Design the first gear on the drive motor of a robot vacuum's wheel. From the motor's face, a knurled 2 mm shaft reaches 6.0 mm and a boss round it stands 1.6 mm high; the knurl's crests measure 2.07 mm. The motor is screwed to the back of a plate, whose front lies 1.7 mm from the motor's face and has a 6.5 mm hole for the boss. The gear must drive an acetal wheel of 45 teeth, module 0.6, 20 degrees, profile shift -0.3, whose teeth lie from 2.0 to 5.0 mm on an axis 17.1 mm away, and it must slow the motor 3.75 times. Torque peaks at 0.013 N m and the motor runs at about 4,000 rpm. Line workers push it on without a gauge. Two go in each robot, so 200,000 a year.

A ratio of 3.75 to 45 teeth means 12 teeth. At 20 degrees so few would be undercut; a shift of +0.3 avoids that, thickens their roots and, against the wheel's -0.3, keeps the centres at 17.1 mm.

The force is small: 0.013 N m at 3.6 mm radius is 3.6 N. Moulded nylon carries it, and it wears less against the acetal wheel than acetal on acetal would.

The teeth are 3.2 mm wide, so they cover the wheel's 3 mm. The bore is 1.98 mm, and the knurl bites into it. It is blind and 4 mm deep, so the gear stops on the shaft's end with its teeth starting 2.0 mm from the motor, 0.4 mm clear of the boss and 0.3 mm clear of the plate, which the 8.8 mm gear overlaps. That replaces the gauge. A small cap beyond the teeth closes the bore and takes the gate, and a chamfer at the mouth finds the shaft.

The model, in FreeCAD:

```python
"""Wheel pinion. z = 0 is its end toward the motor, 2.0 mm from the motor's face; z points away from the motor."""

import math
import FreeCAD as App
import Part
from FreeCAD import Vector


def polar(r, angle):
    return Vector(r * math.cos(math.radians(angle)), r * math.sin(math.radians(angle)), 0)


KNURL_GRIP = 0.01
LEAD = 0.4  # lead-in chamfer of bores and sockets
ARM_M = 0.6
ARM_PINION = 12
ARM_IN = 98
ARM_LAYERS = (100, 103.3, 106.7)
WHEEL_MOTOR = dict(shaft=2, reach=6)


def teeth(module, count, shift):
    """Involute spur teeth, 20 degrees, with backlash; a tooth stands on +x."""
    pitch, pressure = module * count / 2, math.radians(20)
    base, tip, root = pitch * math.cos(pressure), pitch + module * (1 + shift), pitch - module * (1.25 - shift)
    thick = module * (math.pi / 2 + 2 * shift * math.tan(pressure) - 0.08)

    def half(r):
        roll = math.acos(min(base / r, 1))
        return math.degrees(thick / (2 * pitch) + math.tan(pressure) - pressure - math.tan(roll) + roll)

    flank, edges = (root, (max(root, base) + tip) / 2, tip), []
    for k in range(count):
        middle = 360 * k / count
        up = [polar(r, middle - half(r)) for r in flank]
        down = [polar(r, middle + half(r)) for r in flank[::-1]]
        edges += [Part.Arc(*up).toShape(),
                  Part.LineSegment(up[2], down[0]).toShape(),
                  Part.Arc(*down).toShape(),
                  Part.LineSegment(down[2], polar(root, middle + 360 / count - half(root))).toShape()]
    return Part.Face(Part.Wire(edges))


def bore(r, depth):
    """A blind hole up from z = 0 with a chamfer at its mouth, which is LEAD larger than the hole."""
    hole = Part.makeCylinder(r, depth)
    lead_in = Part.makeCone(r + LEAD, r - 0.1, LEAD + 0.1)
    return hole.fuse(lead_in)


module = ARM_M
count = ARM_PINION
width = 3.2
shaft = WHEEL_MOTOR["shaft"]
depth = ARM_IN + WHEEL_MOTOR["reach"] - ARM_LAYERS[0]

gear = teeth(module, count, 0.3).extrude(Vector(0, 0, width))
cap = Part.makeCylinder(shaft / 2 + 0.9, depth + 0.7 - width, Vector(0, 0, width))
gear = gear.fuse(cap).removeSplitter()
gear = gear.cut(bore(shaft / 2 - KNURL_GRIP, depth))

result = gear
Part.show(result)
```
